- Keeps the two thin side plates of a landing leg apart at mid-height, so that they can't bow towards each other.
- At the spacer's axis the plates' inner faces are 18.7 mm apart. They aren't parallel: each leans 1.4°.
- Each plate is 2.5 mm thick and has a 3.4 mm hole there. An M3 x 8 screw comes through from each side.
- A second spacer sits 16 mm away, centre to centre.
- Dry outdoor use; 600 a year.

With a screw from each side, a single thread right through is simplest: cut 6 mm aluminium bar to length, face it and tap it M3. The screws reach 5.5 mm in from each end, 11 mm together, and can't meet in the 18.6 mm length.

The ends stay square although the plates lean. Across a 6 mm end the lean amounts to only about 0.07 mm each side of the centre. The length is therefore slightly under the 18.7 mm gap, so that one edge of each end touches first and the screw draws the plate onto it. Bevelled ends would have to be turned to the right angle at assembly.

A 6 mm diameter leaves 1.5 mm of wall round the thread and 10 mm between neighbours. Edges are broken by 0.3 mm.

The model, in build123d:

```python
"""Leg spacer."""

import math
from build123d import *

M3 = 3
LEAD_IN = 0.3
CLAMP_H = 28
SPACER_D = 6
LEG_Z = 372
FOOT_D = 26
LEG_DROP = LEG_Z - FOOT_D / 2
LEG_LEAN = 1.4  # the two plates of a leg close in towards the foot
LEG_SPACER_DROP = 190


def half_section(points):
    """The half section of a round piece, from (radius, z) corners."""
    with BuildSketch(Plane.XZ, mode=Mode.PRIVATE) as section:
        Polygon(*points, align=None)
    return section.sketch


def leg_gap(drop):
    """Half the room between a leg's plates, so far under the leg tube."""
    return CLAMP_H / 2 - drop * math.tan(math.radians(LEG_LEAN))


HEAD_SEAT = 0.04  # a head or spacer end stands this far off a leaning leg plate at its centre
LEG_SPACER_L, FOOT_L = (round(2 * (leg_gap(drop) - HEAD_SEAT), 1) for drop in (LEG_SPACER_DROP, LEG_DROP))


def barrel(diameter, length, inside=0.0, edge=LEAD_IN):
    """The half section of a plain round piece with broken edges."""
    r, i = diameter / 2, inside / 2
    return [(i, 0), (r - edge, 0), (r, edge), (r, length - edge), (r - edge, length), (i, length)]


diameter = SPACER_D
length = LEG_SPACER_L
inside = M3
edge = LEAD_IN

with BuildPart() as piece:
    revolve(half_section(barrel(diameter, length, inside, edge)), Axis.Z)

result = piece.part
```
